This is the body that carries a small bench robot and houses its shoulder motor and plugs. We need 300 a year. Measure from the shoulder axis and the bench.

Bench: M8 bolts with 16 mm washers, 35 mm ahead and 85 mm behind, 60 mm to each side; foot within 200 x 160 mm. Top face at 152 mm: the drive's 78 mm spigot, 10 mm long, and twelve M3 screws on an 84 mm circle. Its 60 mm square motor (corner radius 6) goes in from above and hangs to 32 mm over the bench. Two M8 stop screws stand 57 mm out, 24° either side of straight back, each on a 20 mm round foot. Cables need openings of 43 x 58 mm in the top, 100 mm behind the axis, and 107 x 76 mm in the back, plus access from below. Screwed plates close all three: 52 x 92 x 4 mm let into the top, on four M4; the connector plate, 121 x 100 mm, on the back, on four M4; and 149 x 94 x 2 mm let in from below, on four M3.

Left and right are the robot's own. Two 6 mm dowels place the foot on the bench, 20 mm ahead and 60 mm to each side. A 3 mm dowel clocks the drive, on its screw circle, 15° to the right of straight back. A 3 mm pin zeroes the shoulder, in a notch at the top of the left side, level with the axis. Earth leads need an M5 screw on the foot, 104 mm behind and 60 mm to the left, and an M4 screw inside, within reach from the back.

Loads: 55 N m of twist, 40 N m of forward tilt. Indoors.

A closed box with a room inside, 300 times a year, is a sand casting in A356 with one core. I cast it on its side, parted on the middle plane, with 1.2° of draft on the foot. The top, back and bottom openings also give access to the core.

The washers reach in to 52 mm, so the box is 102 mm wide and the foot 142. The bolt seats are milled flat, 10 mm above the bench. The twist puts only 55 / (4 x 0.085) = 162 N on each bolt.

Walls are 7 mm. Only at the upper edge do the top opening and its plate's recess leave less: 4 and 2.7 mm at the back, and 4.7 mm at each side of the recess; nothing bolts on there. The top is 12 mm, enough for the spigot and for M3 threads 8 mm deep. The stop screws need more, so a rib hangs 6 mm below the ceiling there and gives them 16 mm of thread under a 2 mm deep seat. The motor's corners are wider than the spigot's bore, so four 14 mm notches let them pass.

CAD program (CadQuery, mm):

```python
"""Base."""

import math
import cadquery as cq

PITCH = {3: 0.5, 4: 0.7, 5: 0.8, 6: 1, 8: 1.25}
CLEAR = {3: 3.4, 4: 4.5, 5: 5.5, 6: 6.6, 8: 9}
LEAD_IN = 0.5
PLATE = 4
DOWEL_HOLE = 3.1
DOWEL_DEPTH = 4
ZERO_PIN, ZERO_NOTCH_H = 3, 8  # zero mark of the shoulder, cut as a notch: a pin laid in it and in the arm's notch masters the axis
EARTH_THREAD = 8.3


def polar(radius, angle):
    return radius * math.cos(math.radians(angle)), radius * math.sin(math.radians(angle))


def circle_of(count, diameter, start=0):
    """Points spaced evenly on a pitch circle."""
    return [polar(diameter / 2, start + 360 * k / count) for k in range(count)]


def both_sides(*points):
    return [(x, side * y) for x, y in points for side in (-1, 1)]


OUTER_CIRCLE = 84
OUTER_SCREWS = 12
J1_SPIGOT = 78
OUTER_DOWEL_ANGLE = 15

FOOT_FRONT, BASE_BACK, FOOT_HALF, FOOT_H, FOOT_CORNER = -54, 125, 71, 11.5, (20, 12)
CAST_DRAFT = 1.2  # the casting parts on its middle plane
BASE_HALF, BASE_H, BASE_BLEND, FOOT_FILLET = 51, 152, 25, 5
BODY_FRONT, BODY_R, HEAD_R = -48, 62, 55
HEAD_FROM, HEAD_AT = 120, 134
BASE_WALL, BASE_FLOOR, BASE_CEILING, ROOM_CORNER, ROOM_FILLET = 7, 12, 140, 14, 3
FOOT_HOLES = both_sides((-35, 60), (85, 60))
FOOT_DOWELS, FOOT_DOWEL_D = both_sides((-20, 60)), 6
EARTH_HOLE = [(104, -60)]
FOOT_BOLT = 8
PAD_Z, PAD_H, PAD_R = 10, 8, 31.5
PAD_PATHS = [((85, 83), (104, 83)), ((-50, 81), (-42, 81))]
MOTOR_NOTCHES, MOTOR_NOTCH_D = circle_of(4, 68, 45), 14  # the motor's corners pass here
J1_THREAD, REAR_THREAD = 8, 7.2  # depths
J1_ZERO = (0, -BASE_HALF)
STOP_RADIUS, STOP_ANGLE = 57, 24
BASE_STOPS = both_sides(polar(STOP_RADIUS, STOP_ANGLE))
STOP_SCREW = (8, 25)
STOP_FOOT = (20, 2)
STOP_SEAT_H = 2
STOP_RIB = (28, 6)  # under the base's ceiling, round the stop screws' threads
EARTH_BOSS, EARTH_BOSS_X, EARTH_BOSS_TIP = 14, 93.5, 20  # inside, on the far wall
EARTH_AT, EARTH_SPOT, EARTH_DEPTH = (116, -27), 16, 27  # its seat, seen from the back
TOP_PLATE, TOP_WINDOW = (70, 122, 46, 5), (78, 121, 29, 9)
TOP_PLATE_HOLES = both_sides((100, 38), (112, 38))
FLOOR_PLATE, FLOOR_WINDOW, FLOOR_RECESS = (-33, 116, 47, 9), (-24, 107, 34, 12), 4.5
FLOOR_HOLES = both_sides((0, 39.5), (96, 39.5))
REAR_WINDOW = (24, 131, 38, 9)
REAR_HOLES = both_sides((32, 44.5), (127, 44.5))
PLATE_PLAY = 0.3
BASE_REAR = cq.Plane(origin=(BASE_BACK, 0, 0), xDir=(0, 0, 1), normal=(1, 0, 0))


def window(size, z, depth, plane="XY", grow=0):
    u0, u1, half, corner = size
    profile = (
        cq.Sketch()
        .rect(u1 - u0 + 2 * grow, 2 * (half + grow))
        .vertices()
        .fillet(corner + grow)
    )
    return (
        cq.Workplane(plane)
        .workplane(offset=z)
        .center((u0 + u1) / 2, 0)
        .placeSketch(profile)
        .extrude(depth)
    )


def zero_notch(at, z):
    """Open toward -y."""
    return (
        cq.Workplane("XY", origin=(at[0], at[1] - ZERO_PIN, z))
        .slot2D(3 * ZERO_PIN, ZERO_PIN, 90)
        .extrude(-ZERO_NOTCH_H)
    )


def holes(points, diameter, z0, z1, plane="XY"):
    return cq.Workplane(plane).workplane(offset=z0).pushPoints(points).circle(diameter / 2).extrude(z1 - z0)


def tapped(points, size, z, depth, plane="XY"):
    """Blind threads from the face z; the core hole runs 1.6 pitches further."""
    core = depth + math.copysign(1.6 * PITCH[size], depth)
    return holes(points, size, z, z + depth, plane).union(holes(points, size - PITCH[size], z, z + core, plane))


def seat(diameter, mouth, floor):
    """A bore with a lead-in at its mouth."""
    r = diameter / 2
    return (
        cq.Workplane("XZ")
        .polyline([(0, mouth), (r + LEAD_IN, mouth), (r, mouth - LEAD_IN), (r, floor), (0, floor)])
        .close()
        .revolve(360, (0, 0), (0, 1))
    )


def base_plan(front, radius, inset=0):
    """Section of the base: a box with a bowed front."""
    centre, r, half = front + radius, radius - inset, BASE_HALF - inset
    corner, back = centre - math.sqrt(r**2 - half**2), BASE_BACK - inset
    plan = (
        cq.Sketch()
        .arc((corner, half), (centre - r, 0), (corner, -half))
        .segment((corner, -half), (back, -half))
        .segment((back, -half), (back, half))
        .segment((back, half), (corner, half))
        .assemble()
        .vertices("<X")
        .fillet(BASE_BLEND - inset)
        .reset()
    )
    if inset:
        plan = plan.vertices(">X").fillet(ROOM_CORNER).reset()
    return plan


def base_shape():
    """The outside of the base."""
    slope, front_half = math.tan(math.radians(CAST_DRAFT)), FOOT_HALF - FOOT_CORNER[1]
    side = [(BASE_BACK, FOOT_HALF), (FOOT_FRONT + FOOT_CORNER[0], FOOT_HALF), (FOOT_FRONT, front_half)]
    ridge = FOOT_H + slope * FOOT_HALF
    wide, eave = 2 * FOOT_HALF, 2 * FOOT_H - ridge
    above = (
        cq.Workplane("YZ")
        .polyline([(-wide, eave), (0, ridge), (wide, eave), (wide, 3 * ridge), (-wide, 3 * ridge)])
        .close()
        .extrude(2 * BASE_BACK, both=True)
    )
    foot = (
        cq.Workplane("XY")
        .polyline([*side, (FOOT_FRONT - slope * front_half, 0), *[(x, -y) for x, y in side[::-1]]])
        .close()
        .extrude(2 * ridge)
        .cut(above)
    )

    def at_root(edge):
        c = edge.Center()
        return (
            FOOT_H < c.z < ridge + 0.1
            and 1 < abs(c.y) < BASE_HALF + 0.1
            and FOOT_FRONT < c.x < BASE_BACK - 1
        )

    body_plan, head_plan = base_plan(BODY_FRONT, BODY_R), base_plan(-HEAD_R, HEAD_R)
    body = cq.Workplane("XY").placeSketch(body_plan).extrude(HEAD_FROM)
    neck = (
        cq.Workplane("XY", origin=(0, 0, HEAD_FROM))
        .placeSketch(body_plan, head_plan.moved(cq.Location(cq.Vector(0, 0, HEAD_AT - HEAD_FROM))))
        .loft(ruled=True)
    )
    head = cq.Workplane("XY", origin=(0, 0, HEAD_AT)).placeSketch(head_plan).extrude(BASE_H - HEAD_AT)
    return foot.union(body).edges().filter(at_root).fillet(FOOT_FILLET).union(neck).union(head)


def base_room():
    rib_x, (rib_width, rib_h) = BASE_STOPS[0][0], STOP_RIB
    rib = (
        cq.Workplane("XZ", origin=(rib_x, 0, BASE_CEILING - rib_h / 2))
        .placeSketch(
            cq.Sketch().trapezoid(rib_width, rib_h, 50, angle=180).vertices("<Y").fillet(2 * ROOM_FILLET)
        )
        .extrude(BASE_HALF, both=True)
    )
    room = (
        cq.Workplane("XY", origin=(0, 0, BASE_FLOOR))
        .placeSketch(base_plan(BODY_FRONT, BODY_R, BASE_WALL))
        .extrude(BASE_CEILING - BASE_FLOOR)
        .cut(rib)
        .edges(
            cq.selectors.BoxSelector(
                (rib_x - rib_width, -1, BASE_CEILING - 0.1), (rib_x + rib_width, 1, BASE_CEILING + 0.1)
            )
        )
        .fillet(2 * ROOM_FILLET)
    )
    room = (
        room.faces()
        .filter(lambda face: face.BoundingBox().zlen > rib_h + 0.1)
        .edges()
        .filter(lambda edge: edge.BoundingBox().zlen < rib_h + 0.1)
        .fillet(ROOM_FILLET)
    )
    wall, reach = BASE_HALF - BASE_WALL, EARTH_BOSS / 2 + 1
    boss = (
        cq.Workplane("XZ", origin=(EARTH_BOSS_X, wall, EARTH_AT[0]))
        .placeSketch(cq.Sketch().rect(EARTH_BOSS, EARTH_BOSS).vertices().fillet(ROOM_FILLET))
        .extrude(wall - EARTH_BOSS_TIP, taper=CAST_DRAFT)
    )
    return (
        room.cut(boss)
        .edges(
            cq.selectors.BoxSelector(
                (EARTH_BOSS_X - reach, wall - 0.1, EARTH_AT[0] - reach),
                (EARTH_BOSS_X + reach, wall + 0.1, EARTH_AT[0] + reach),
            )
        )
        .fillet(ROOM_FILLET)
    )


def bolt_pads():
    pads = cq.Workplane("XY")
    for start, end in PAD_PATHS:
        pads = pads.union(
            cq.Workplane("XY", origin=(0, 0, PAD_Z))
            .pushPoints(both_sides(((start[0] + end[0]) / 2, start[1])))
            .slot2D(end[0] - start[0] + 2 * PAD_R, 2 * PAD_R)
            .extrude(PAD_H)
        )
    return pads


base = base_shape().cut(base_room())

# Foot
base = (
    base.cut(bolt_pads())
    .cut(holes(FOOT_HOLES, CLEAR[FOOT_BOLT], 0, PAD_Z))
    .cut(holes(FOOT_DOWELS, FOOT_DOWEL_D, 0, FOOT_H + FOOT_FILLET))
    .cut(holes(EARTH_HOLE, 5, 0, PAD_Z))
    .cut(window(FLOOR_WINDOW, 0, BASE_FLOOR + ROOM_FILLET))
    .cut(window(FLOOR_PLATE, 0, FLOOR_RECESS, grow=PLATE_PLAY))
    .cut(holes(FLOOR_HOLES, 3, 0, BASE_FLOOR + ROOM_FILLET))
)

# Seat of the shoulder drive
base = (
    base.cut(seat(J1_SPIGOT, BASE_H, BASE_CEILING - ROOM_FILLET))
    .cut(holes(MOTOR_NOTCHES, MOTOR_NOTCH_D, BASE_CEILING - ROOM_FILLET, BASE_H))
    .cut(tapped(circle_of(OUTER_SCREWS, OUTER_CIRCLE), 3, BASE_H, -J1_THREAD))
    .cut(holes(circle_of(1, OUTER_CIRCLE, OUTER_DOWEL_ANGLE), DOWEL_HOLE, BASE_H - DOWEL_DEPTH, BASE_H))
    .cut(holes(BASE_STOPS, STOP_FOOT[0], BASE_H - STOP_SEAT_H, BASE_H))
    .cut(holes(BASE_STOPS, STOP_SCREW[0], BASE_CEILING - STOP_RIB[1], BASE_H))
    .cut(zero_notch(J1_ZERO, BASE_H))
)

# Openings of the top plate and the connector plate
base = (
    base.cut(window(TOP_PLATE, BASE_H, -PLATE, grow=PLATE_PLAY))
    .cut(window(TOP_WINDOW, BASE_H, BASE_CEILING - ROOM_FILLET - BASE_H))
    .cut(holes(TOP_PLATE_HOLES, 4, BASE_CEILING - ROOM_FILLET, BASE_H))
    .cut(window(REAR_WINDOW, 0, -BASE_WALL - ROOM_FILLET, BASE_REAR))
    .cut(tapped(REAR_HOLES, 4, 0, -REAR_THREAD, BASE_REAR))
)

# Seat of the earth lead
base = base.cut(holes([EARTH_AT], EARTH_SPOT, 0, -EARTH_DEPTH, BASE_REAR)).cut(
    tapped([EARTH_AT], 4, -EARTH_DEPTH, -EARTH_THREAD, BASE_REAR)
)

result = base
```
